- Job: closes the body of an unmanned aircraft ahead of its petrol engine and carries that engine.
- Datum: body centre line; x sideways, z up.
- Four open square tubes, 25 mm with 1.5 mm walls, run through it fore and aft and end 7 mm behind it, at x ±215, z −95 and +75. They are its only support.
- Engine posts, 20 mm across with M8 threads, stand on its rear face at x ±75, z +5 and +155.
- Outer skin, 3 mm thick, with s = x/366: height 280(1−s²)/(1+0.2s²) above, depth 195(1−s^3.6)/(1+s^3.6) below. The upper skin lifts off.
- Harness and fuel lines pass at z −95 through an edge grommet for a 110 × 40 mm slot, which leaves 106 × 36 mm open.
- Load: engine and propeller, 19 kg, centred 0.4 m behind, at 2 g; thrust up to 1 kN forward, centred between the posts.
- Engine heat and fuel vapour.
- 20 a year.

The panel has to seal the section and hold an overhung engine. At 2 g the engine's moment is 19 × 9.81 × 2 × 0.4 = 149 N m. Over posts 150 mm apart, that pulls or pushes about 500 N at each. Thrust adds up to 250 N.

Plywood would feed an engine fire, so I use 6061-T6 plate, 6 mm thick. It doesn't burn, but it melts from about 580 °C and a petrol fire reaches about 1000 °C, so the bare plate wouldn't hold one back for long. Its rear face therefore gets a 0.4 mm stainless steel sheet over 3 mm of ceramic-fibre felt, both cut out round the posts and tubes and ending 2 mm inside the plate's edge, as the body narrows behind it. Each line that passes the slot has its own hole in them, 4 mm wider than the line, so that silicone keeps the steel off it. Eight 4.8 mm stainless rivets with wide heads hold this shield, which adds about 0.8 kg. The felt passes about 0.15 / 0.003 = 50 W/m² per degree, and the plate stores 16.2 × 900 = 14 600 J/m² per degree, so it starts to melt after about 14 600 / 50 × ln(980 / 420) = 250 s. It softens well before that. A post sits 140 mm inside the nearest tube. Taking a strip 150 mm wide, less its 9 mm screw hole, the stress is 750 × 140 / 846 = 124 MPa, under half of yield while the plate is cold. A fire brings it to 300 °C after about 14 600 / 50 × ln(980 / 700) = 98 s. Yield is then down to about a third, some 90 MPa, and the plate no longer holds the engine at 2 g. So the shield buys about a minute and a half at most to shut off the fuel and land.

Everything is a flat outline with openings, so one laser cut makes it. The edge follows the inside of the skins with 1 mm of gap and stops at x ±350, where the section gets thin. The tube openings are 25.2 mm square for a glue line. The post holes are 9 mm for M8 screws, the shield's rivet holes are 4.9 mm, and the slot matches its grommet. No bends or taps are needed.

On its own, the plate doesn't seal. Vapour and flame would pass through the slot round the lines, the tubes' 22 mm bores, the gap along the edge and, beyond x ±350, a corner on each side about 27 mm high and 12 mm wide. A glue line's 0.1 mm of edge gap would be too narrow for sealant to fill, hence the 1 mm. At assembly, fire-resistant silicone fills that gap, both corners and the slot, and plugs each tube's rear end 20 mm deep; release film on the upper skin lets it still lift off. Silicone also covers the rivets' ends, which can leak, and the felt's cut edges, which would soak up fuel. The model below is the plate alone, without shield and sealant.

The part in CadQuery (millimetres):

```python
"""Firewall, drawn flat: x is sideways, y is the brief's z (up), and z 0 is the middle of the plate's thickness, with +z forward."""

import cadquery as cq

COWL = 3
FIT = 0.2  # play of a bonded tube in its bore
BODY = [(-200, 230, -60, -50, 1.5, 2), (0, 268, 0, 5, 1.5, 2), (200, 302, 75, 84, 1.5, 2), (400, 336, 165, 162, 1.6, 2),
        (600, 371, 253, 222, 1.7, 2.2), (800, 408, 316, 272, 1.6, 2.6), (1100, 458, 344, 332, 1.15, 3.4), (1500, 504, 336, 392, 0.9, 4.6),
        (2000, 520, 323, 425, 0.8, 5.4), (2700, 498, 317, 405, 0.7, 5.2), (3300, 472, 314, 355, 0.6, 4.8), (3900, 436, 304, 272, 0.45, 4.2),
        (4500, 366, 280, 195, 0.2, 3.6), (4900, 282, 240, 138, 0.15, 3), (5200, 195, 188, 92, 0.15, 2.6), (5400, 130, 145, 60, 0.15, 2.4)]
COWL_JOINT, BODY_END = 3950, 5150  # where the shells butt
FRAME_GAP = 1  # room for sealant
FIREWALL_Y, FIREWALL_T, FIREWALL_SLOT, FIREWALL_SLOT_Z = 4500, 6, (110, 40), -95
LONGERON = 25
LONGERON_X = 215
LONGERON_Z = (-95, 75)
THRUST_Z = 80
MOUNT_SQUARE = 150


def faired(rows):
    """A fair curve through rows; gives the other columns at any value of the first."""
    at = [r[0] for r in rows]
    rates = [[(q - p) / (b[0] - a[0]) for p, q in zip(a[1:], b[1:])] for a, b in zip(rows, rows[1:])]
    inner = [[(p * (at[i + 2] - at[i + 1]) + q * (at[i + 1] - at[i])) / (at[i + 2] - at[i]) for p, q in zip(a, b)] for i, (a, b) in enumerate(zip(rates, rates[1:]))]
    slopes = [rates[0], *inner, rates[-1]]

    def value(s):
        i = min(max(sum(a <= s for a in at) - 1, 0), len(at) - 2)
        h = at[i + 1] - at[i]
        t = (s - at[i]) / h
        return [(1 + 2 * t) * (1 - t) ** 2 * a + t * (1 - t) ** 2 * h * p + t * t * (3 - 2 * t) * b + t * t * (t - 1) * h * q
                for a, b, p, q in zip(rows[i][1:], rows[i + 1][1:], slopes[i], slopes[i + 1])]
    return value


body_at = faired(BODY)


def hull(x, y, side):
    """The bare body's distance from the chine plane, above (side 1) or below (-1)."""
    width, up, down, bell, square = body_at(y)
    s = abs(x) / width
    return up * (1 - s * s) / (1 + bell * s * s) if side > 0 else down * (1 - s ** square) / (1 + s ** square)


def normal(x, y, side):
    return cq.Vector(hull(x - 0.2, y, side) - hull(x + 0.2, y, side), hull(x, y - 0.2, side) - hull(x, y + 0.2, side), 0.4).normalized()


def beneath(x, y, side, depth):
    """The point that lies depth under the hull near (x, y), on the same station y."""
    at = y
    for _ in range(3 if depth else 0):
        at = y + depth * normal(x, at, side).y
    point = cq.Vector(x, at, hull(x, at, side)) - normal(x, at, side) * depth
    return cq.Vector(point.x, y, point.z)


def fair(points):
    return cq.Edge.makeSpline(points, parameters=list(range(len(points))))


def band(outer, inner):
    """The closed section of a wall between two rows of points."""
    return cq.Wire.assembleEdges([fair(outer), cq.Edge.makeLine(outer[-1], inner[-1]), fair(inner[::-1]), cq.Edge.makeLine(inner[0], outer[0])])


def cowl_grid():
    return [[(body_at(y)[0] * k / 15, y) for k in range(-17, 18)] for y in range(COWL_JOINT - 50, BODY_END + 51, 100)]


def layer(side, outer, inner):
    """What lies between two depths under the upper or lower surface of the cowl, as one loft."""
    return cq.Solid.makeLoft([band(*([beneath(x, y, side, depth) for x, y in row] for depth in (outer, inner))) for row in cowl_grid()])


def root_of(value, target, low, high):
    """Where, from low to high, a rising or falling function reaches target."""
    if value(low) > value(high):
        low, high = high, low
    for _ in range(26):
        middle = (low + high) / 2
        low, high = (middle, high) if value(middle) < target else (low, middle)
    return (low + high) / 2


def underside(sheet):
    """The face of a wall that lay on the forming tool."""
    return min(sorted(sheet.Faces(), key=lambda f: f.Area())[-2:], key=lambda f: f.Center().z)


INNER_FACE = {side: underside(layer(side, 0, COWL)) for side in (1, -1)}


def lining(x, y, side):
    """The height of a point one sealant gap inside the body's shell."""
    face = INNER_FACE[side]
    u0, u1, v0, v1 = face._uvBounds()

    def position(u, v):
        return face.normalAt(u, v)[1]

    v = root_of(lambda v: position((u0 + u1) / 2, v).y, y, v0, v1)
    u = root_of(lambda u: position(u, v).x, x, u0, u1)
    return position(u, v).z - FRAME_GAP / normal(x, y, side).z


LONGERONS = [(hand * LONGERON_X, z) for z in LONGERON_Z for hand in (1, -1)]
MOUNTS = [(x, THRUST_Z + z) for x in (-MOUNT_SQUARE / 2, MOUNT_SQUARE / 2) for z in (-MOUNT_SQUARE / 2, MOUNT_SQUARE / 2)]
SHIELD_RIVETS = [(0, 80), (0, 240)] + [(hand * x, z) for x, z in ((150, -150), (170, 180), (310, 10)) for hand in (1, -1)]


def body_section(y, thickness):
    """The upper and lower line of the outline of a frame at y, each from left to right."""
    half = body_at(y)[0] - 16
    lines = []
    for side in (1, -1):
        line = [(x, side * min(lining(x, y + way * thickness / 2, side) for way in (-1, 1))) for x in (half * k / 24 for k in range(25))]
        lines.append([(-x, z) for x, z in line[:0:-1]] + line)
    return lines


upper, lower = body_section(FIREWALL_Y, FIREWALL_T)

firewall = (
    cq.Workplane("XY")
    .spline(upper)
    .lineTo(*lower[-1])
    .spline(lower[-2::-1], includeCurrent=True)
    .close()
    .pushPoints(LONGERONS)
    .rect(LONGERON + FIT, LONGERON + FIT)
    .pushPoints(MOUNTS)
    .circle(4.5)
    .pushPoints([(0, FIREWALL_SLOT_Z)])  # harness and fuel line
    .slot2D(*FIREWALL_SLOT)
    .pushPoints(SHIELD_RIVETS)  # they hold the steel and felt on the rear face
    .circle(2.45)
    .extrude(FIREWALL_T / 2, both=True)
)

result = firewall
```
